Inside the drone, the battery slides in from the tail beneath the main circuit board. Design the piece that guides the one and carries the other. Datum: centreline, ground z = 0, tail toward +y.

The battery is 38 mm wide, its top is at z = 36.5 and its front stops at y = −32.5. It warms up in use. A fixed plug meets it there, centred at z = 24. The plug's neck is 12 mm wide and 6 mm high, with a 1.6 mm groove between flanges from y = −35.3 to −33.7. Under the neck, between the flanges, a rib 12 mm wide rises from the fuselage floor to z = 21 and carries the plug.

The board is 1.2 mm thick with its underside at z = 42, and has holes at x = ±15.5, y = −26, 20 and 61. A button on it is pressed with 1.6 N at y = 53. Posts on the fuselage floor end at z = 19, at x = ±22.8, y = 16 and 58. At y = 16 the side walls are 50 mm apart. Yearly need: 60,000.

One moulded ABS box, open below and at the tail, does both jobs. It leaves 0.3 mm beside and above the battery. Its walls are 1.1 mm, so it is 40.8 mm wide at the roof.

Four ears, 1.2 mm thick, rest on the floor posts. They reach x = ±24.8, which for the front two is just inside the fuselage walls.

Six round posts, 4.2 mm in diameter, lift the board 4.1 mm off the roof. Two stand at y = 61, close to the button. The posts are too short for a 6 mm screw, so the pilot holes run on through the roof. The screw's tip ends at z = 43.2 − 6 = 37.2, still 0.7 mm above the battery.

The front wall has a notch 12.2 mm wide, open at the foot. The plug's groove slides onto it from below, and its flanges then hold it fore and aft. The floor's rib enters the notch by 2 mm and keeps the plug from dropping out. Eight windows of 8 × 16 mm in the roof let the cells' heat out.

The part in CadQuery (millimetres):

```python
"""Battery tunnel."""

import math
import cadquery as cq

WALL, RIB, RIB_DRAFT, SHUT_DRAFT = 1.4, 1.2, 0.7, 3
PILOT_D = 1.3
CLEAR_D = 2.1
BOSS_D = 4.2
BELLY_Z = 11
FLOOR_Z = BELLY_Z + WALL
PACK_HALF = 19
PACK_Y = (-32.5, 102)
PACK_Z = (FLOOR_Z + 0.1, 36.5)
PACK_SEAM_Z = 24
PACK_PLAY = 0.3
PLUG_W = 15
PLUG_H = 6
PLUG_FLANGE = 1.2
TUNNEL_WALL, TUNNEL_END_Y, TUNNEL_FOOT_Z, TUNNEL_SCREWS = 1.1, 76, 19, [(22.8, 16), (22.8, 58)]
TUNNEL_ROOF_Z, TUNNEL_FRONT_Y = PACK_Z[1] + PACK_PLAY, PACK_Y[0] - PLUG_FLANGE - 0.2
BOARD_Z = 42
BOARD_SCREWS = [(15.5, -26), (15.5, 20), (15.5, 61)]


def lean(height, degrees):
    return height * math.tan(math.radians(degrees))


def both_sides(*places):
    return [(side * x, y) for x, y in places for side in (1, -1)]


def tunnel_form(inset):
    height = TUNNEL_ROOF_Z + TUNNEL_WALL - TUNNEL_FOOT_Z
    flare = lean(height, RIB_DRAFT)
    half = PACK_HALF + PACK_PLAY + TUNNEL_WALL - inset + flare
    front = TUNNEL_FRONT_Y - TUNNEL_WALL + inset - flare
    back = TUNNEL_END_Y + 3 * inset + flare
    return (
        cq.Workplane("XY", origin=(0, (front + back) / 2, TUNNEL_FOOT_Z - inset))
        .rect(2 * half, back - front)
        .extrude(height, taper=RIB_DRAFT)
    )


def tunnel_end():
    """The waste beyond the leaning end of the tunnel."""
    low, high = -1, 20
    return (
        cq.Workplane("YZ", origin=(0, TUNNEL_END_Y, TUNNEL_FOOT_Z))
        .polyline([(-lean(low, SHUT_DRAFT), low), (5, low), (5, high), (-lean(high, SHUT_DRAFT), high)])
        .close()
        .extrude(PACK_HALF + 10, both=True)
    )


def plug_notch():
    foot = TUNNEL_FOOT_Z - 1
    height = PACK_SEAM_Z + PLUG_H / 2 + 0.05 - foot
    flare = lean(height, SHUT_DRAFT)
    return (
        cq.Workplane("XY", origin=(0, TUNNEL_FRONT_Y - 1, foot))
        .rect(PLUG_W - 2.8 + 2 * flare, 4 + 2 * flare)
        .extrude(height, taper=SHUT_DRAFT)
    )


def make_battery_tunnel():
    """Roof and sides of the battery bay, with the main board's posts on top."""
    roof_top, half = TUNNEL_ROOF_Z + TUNNEL_WALL, PACK_HALF + PACK_PLAY
    tunnel = tunnel_form(0).cut(tunnel_end())

    for x, y in both_sides(*TUNNEL_SCREWS):
        outer = x + math.copysign(2, x)
        inner = math.copysign(half, x)
        tunnel = tunnel.union(
            cq.Workplane("XY", origin=((inner + outer) / 2, y, TUNNEL_FOOT_Z))
            .rect(abs(outer - inner), 6)
            .extrude(RIB, taper=RIB_DRAFT)
        )

    posts = (
        cq.Workplane("XY", origin=(0, 0, roof_top))
        .pushPoints(both_sides(*BOARD_SCREWS))
        .circle(BOSS_D / 2)
        .extrude(BOARD_Z - roof_top, taper=RIB_DRAFT)
    )
    tunnel = tunnel.union(posts).cut(tunnel_form(TUNNEL_WALL)).cut(plug_notch())

    clearances = (
        cq.Workplane("XY", origin=(0, 0, TUNNEL_FOOT_Z))
        .pushPoints(both_sides(*TUNNEL_SCREWS))
        .circle(CLEAR_D / 2)
        .extrude(RIB)
    )
    pilots = (
        cq.Workplane("XY", origin=(0, 0, TUNNEL_ROOF_Z))
        .pushPoints(both_sides(*BOARD_SCREWS))
        .circle(PILOT_D / 2)
        .extrude(BOARD_Z - TUNNEL_ROOF_Z)
    )
    # windows that let the cells' heat out
    windows = (
        cq.Workplane("XY", origin=(0, (TUNNEL_FRONT_Y + TUNNEL_END_Y) / 2, TUNNEL_ROOF_Z))
        .rarray(14, 24, 2, 4)
        .rect(8, 16)
        .extrude(TUNNEL_WALL)
        .edges("|Z")
        .fillet(3)
    )
    return tunnel.cut(clearances).cut(pilots).cut(windows)


result = make_battery_tunnel()
```
